One of two folding blades on a drone rotor that turns clockwise, seen from above. Four go into each drone, 200,000 a year.
- Pivot: a 3 mm shoulder parallel to the rotor axis and 8.5 mm from it.
- The root turns in a 3.2 mm gap between hub and plate, beside a 6.4 mm post on the rotor axis. It must swing freely and be flung out by rotation.
- Thrust: 1.4 N a blade at 7,600 rpm; hover needs about half.
- The next rotor's axis is 232 mm away, with equal blades.
- Airframe parts lie below the tip's path: carry the tip at least 2 mm above the middle of the root.
- The toolmaker wants 0.8 mm sections, except where an edge tapers out.
- Dry outdoor air, 0 to 40 °C.

Long blades save hover power, and 232 mm between axes allows up to 116 mm of radius. I take 95.5 mm from pivot to tip, a radius of 104 mm, which leaves 24 mm between neighbouring rotors.

Glass-filled PA6 gives stiffness. The blade has about 2 cm³, so 2.8 g, and pulls 0.0028 x 0.048 x 796² = 85 N at full speed. Beside the bore the root has 5.2 x 3 = 15.6 mm², hence about 5 MPa.

The root is 8.4 mm across and 3.0 mm thick, bored 3.2 mm, so it has 0.2 mm of play both ways and clears the post by 1.1 mm. The blade angle falls from about 19° near the root to 9° at the tip, as air speed grows outward. The tip is lifted about 3 mm.

Behind its round nose the section stays at least 0.8 mm thick to 90% of the chord, then tapers to a 0.3 mm trailing edge. The mould parts along the twisted camber line.

The part in build123d (millimetres):

```python
"""Clockwise blade."""

import math
from build123d import *

DRAFT = 0.7  # degrees
SHOULDER_D = 3
ROOT_D, ROOT_HIGH, ROOT_PLAY = 8.4, 3, 0.2
BLADE_ROWS = [(2.6, 2.6, -2.6, 0, 2.5, 0), (7, 3.6, -4, 9, 2.4, 0), (12, 5.5, -7.5, 18, 2.1, 0.2), (17, 7, -13.5, 20, 1.9, 0.4), (22, 7.9, -15.3, 19.5, 1.8, 0.5),
              (30, 8.5, -14.1, 18, 1.7, 0.7), (42, 8.6, -11.9, 16, 1.6, 1), (56, 8.1, -9.5, 13.5, 1.4, 1.5), (70, 7, -7.4, 11.5, 1.3, 2), (82, 5.4, -5.9, 10, 1.2, 2.5),
              (89, 3.9, -5, 9.5, 1.1, 2.8), (93.5, 1.8, -4.3, 9, 1.1, 3), (95.5, -0.6, -3.2, 9, 1.1, 3.1)]
BLADE_EDGE = 0.3  # the trailing edge, and the land at the parting on the round nose
AEROFOIL = [(0, 0), (0.04, 0.54), (0.13, 0.86), (0.3, 1), (0.62, 0.93), (0.8, 0.81), (0.9, 0.65), (0.96, 0.38), (1, 0)]
CUT = Mode.SUBTRACT


def rise(angle=DRAFT):
    return math.tan(math.radians(angle))


def posts(places, d, z0, z1, draft=DRAFT, mode=Mode.ADD, on=Plane.XY):
    """Round bosses of diameter d at z0, narrowing toward z1."""
    high, small = abs(z1 - z0), d / 2 - abs(z1 - z0) * rise(draft)
    planes = [Plane(on.from_local_coords((*p[:2], z0)), on.x_dir, on.z_dir * (z1 - z0)) for p in places]
    add([Solid.make_cone(d / 2, small, high, p) if draft else Solid.make_cylinder(d / 2, high, p) for p in planes], mode=mode)


def bores(places, d, z0, z1, draft=0, on=Plane.XY):
    posts(places, d, z0, z1, draft, CUT, on)


def camber(row, share, hand=1):
    """The point (y, z) of the camber line at a share of the chord from the leading edge."""
    _, lead, trail, angle, _, lift = row
    a, b = lift + lead * rise(angle) * 0.8, lift + trail * rise(angle)
    return hand * (lead + (trail - lead) * share), a + (b - a) * share + (lead - trail) * 0.12 * share * (1 - share) * bool(angle)


hand = -1

sections, knots = [], [math.sqrt(share) - math.sqrt(1.05 - share) + 1.1 for share, _ in AEROFOIL]  # they round the nose, and less so the tail
for row in BLADE_ROWS:
    x, thick = row[0], row[4]
    edge = max(BLADE_EDGE, thick - (row[1] - row[2]) / 4)
    line = [(*camber(row, share, hand), edge + (thick - edge) * full) for share, full in AEROFOIL]
    upper, lower = ([(x, y, z + s * t / 2) for y, z, t in line] for s in (1, -1))
    upper_edge, lower_edge = (Edge.make_spline(side, parameters=knots) for side in (upper, lower))
    sections.append(Wire([upper_edge, Edge.make_line(upper[-1], lower[-1]), lower_edge, Edge.make_line(lower[0], upper[0])]))
with BuildPart() as blade:
    add(Solid.make_loft(sections))
    posts([(0, 0)], ROOT_D, -ROOT_HIGH / 2, ROOT_HIGH / 2, 0)
    bores([(0, 0)], SHOULDER_D + ROOT_PLAY, -ROOT_HIGH, ROOT_HIGH)

result = blade.part
```
